- Takes clean exhaust air from a floor robot's fan to a silencing room at its right flank.
- Sizes in mm: x forward, y left, z above the floor.
- Fan nozzle: its end face runs from (−15, −94) to (−35, −71), z 70 to 80, and blows toward the rear right at 222°. Inside it is 28 by 7.
- Silencing room: behind x −44 and outside y −128.5. Its walls are notched down to z 69.8 for the duct; a 5 mm sheet of foam lies across it, with its top at z 67.5.
- The robot's top shell is flat here, underside at z 80.5. A screw post hangs from it at (−51, −77), ending at z 74.5.
- Wheel housing: outside y −104 and, at z 70, ahead of x −19.
- Bin bay: behind x −62, with a 45° corner from (−62, −117) to (−74, −128.5).
- 100,000 a year.

The path is a flat, bent gap between wheel housing and bin bay, right under the top shell. The shell can therefore be the duct's roof, and the part is an open channel. That saves a second piece and gives the air all the height: 9 mm above the floor, against 7 in the nozzle. At the nozzle the channel is 28 mm wide, about 250 mm².

It begins 1 mm from the nozzle, to keep the fan from rubbing on it: four screwed joints lie between the two, and each 3.2 mm hole lets its 2.9 mm screw shift by 0.15 mm, up to 0.6 mm in all. A gap of 0.2 mm would fall 0.4 mm short of that; the wider slit leaks only clean air. The walls follow the bay's 45° corner on one side and stay behind the wheel housing on the other. Over the silencing room the floor stops along a slanted edge, and the air drops onto the foam.

The air is already filtered, so a small leak along the roof does no harm and no seal is fitted. One lug and one screw hold the duct to the shell. Nothing yet stops it from turning about that screw, and driving the screw from below turns it toward the fan. The nozzle's far corner lies 37 mm along the end face from the screw, so a turn of 0.6° uses up the 0.4 mm that the shifts leave of the 1 mm gap. The shell's designer is therefore asked for a rib, 2 mm high, that hangs 0.2 mm outside the duct's wall at x −26, near y −125. That is 48 mm from the screw, so the turn takes only 0.15 mm at the nozzle, 0.75 mm with the shifts.

Floor and walls are 1.5 mm ABS, injection moulded with a straight draw.

The model, in build123d:

```python
"""Exhaust duct. From the fan's nozzle over the plenum's walls to the room above the muffler; the top shell is its roof."""

from math import acos, atan2, cos, degrees, hypot, radians, sin, tan
from build123d import *

WALL = 2
DRAFT, STEEP = 1, 0.6
CLEAR = 3.2
SHELL_UNDER = 80.5


def polar(radius, angle, centre=(0, 0)):
    return centre[0] + radius * cos(radians(angle)), centre[1] + radius * sin(radians(angle))


FAN_AT = (12, -70)
FAN_RADIUS = 31
FAN_HEADING = 222
NOZZLE_REACH = 36
NOZZLE_GAP = 1  # the four screwed joints between fan and duct can shift by 0.6
NOZZLE_LOW = 70
EXHAUST_SCREW, EXHAUST_SEAT, EXHAUST_MOUTH = (-51, -77), 74.5, (-71, -141)
PLENUM = (-44, -128.5)
ADD = Mode.ADD
CUT = Mode.SUBTRACT


def outline(*points):
    """A closed outline; a third number rounds that corner."""
    with BuildSketch() as sketch:
        Polygon(*(p[:2] for p in points), align=None)
        for p in points:
            if len(p) > 2:
                fillet(sketch.vertices().sort_by_distance((p[0], p[1], 0))[0], p[2])
    return sketch.sketch


def link(a, ra, b, rb):
    """Two circles and what lies between their tangents."""
    way, lean = degrees(atan2(b[1] - a[1], b[0] - a[0])), degrees(acos((ra - rb) / hypot(b[0] - a[0], b[1] - a[1])))
    with BuildSketch() as sketch:
        with BuildLine():
            ThreePointArc(polar(ra, way + lean, a), polar(ra, way + 180, a), polar(ra, way - lean, a))
            Line(polar(ra, way - lean, a), polar(rb, way - lean, b))
            ThreePointArc(polar(rb, way - lean, b), polar(rb, way, b), polar(rb, way + lean, b))
            Line(polar(rb, way + lean, b), polar(ra, way + lean, a))
        make_face()
    return sketch.sketch


def drawn(sketch, z0, z1, draft):
    """The solid that a sketch at z0 sweeps toward z1, narrowing by the draft."""
    with BuildPart() as solid:
        extrude(sketch, amount=abs(z1 - z0), taper=draft)
    return Pos(0, 0, z0) * (solid.part if z1 > z0 else solid.part.mirror(Plane.XY))


def prism(sketch, z0, z1, draft=DRAFT, mode=ADD, on=Plane.XY):
    add(on * drawn(sketch, z0, z1, draft), mode=mode)


def posts(spots, d, z0, z1, draft=DRAFT, mode=ADD, on=Plane.XY):
    """Round bosses or holes, d across at z0 and narrowing toward z1."""
    height, way = abs(z1 - z0), 1 if z1 > z0 else -1
    tip = d / 2 - height * tan(radians(draft))
    bases = [Plane((x, y, z0), z_dir=(0, 0, way), x_dir=(0.6, 0.8, 0)) for x, y in spots]
    add([on * (Solid.make_cone(d / 2, tip, height, p) if draft else Solid.make_cylinder(d / 2, height, p)) for p in bases], mode=mode)


def holes(spots, d, z0, z1, on=Plane.XY):
    posts(spots, d, z0, z1, 0, CUT, on)


def nozzle_point(along, offset):
    return polar(offset, FAN_HEADING - 90, polar(along, FAN_HEADING, FAN_AT))


x, y = EXHAUST_MOUTH

def plan(i, past):
    corner, mouth = 0.4 * i, [(x + i, y + i)] if past else [(x, -130), (x + 3, -130), (PLENUM[0], y + 3), (PLENUM[0], y)]
    return outline(nozzle_point(NOZZLE_REACH + NOZZLE_GAP - past, i), nozzle_point(NOZZLE_REACH + NOZZLE_GAP - past, FAN_RADIUS - i), (-60.5 + i, -93.6 - corner), (-60.5 + i, -116.5 - corner),
                   (x + i, -127 - corner), *mouth, (-40 - corner, y + i), (-26 - i, -127 + corner), (-26 - i, -104.2 + corner))
with BuildPart() as duct:
    prism(plan(0, 0), NOZZLE_LOW, SHELL_UNDER, STEEP)
    prism(link(EXHAUST_SCREW, 4, (EXHAUST_SCREW[0] + 3.6, EXHAUST_SCREW[1] - 4), 4), EXHAUST_SEAT - WALL, EXHAUST_SEAT, 0)
    prism(plan(1.5, 2), SHELL_UNDER, NOZZLE_LOW + 1.5, STEEP, CUT)
    holes([EXHAUST_SCREW], CLEAR, EXHAUST_SEAT - WALL, EXHAUST_SEAT)

result = duct.part
```
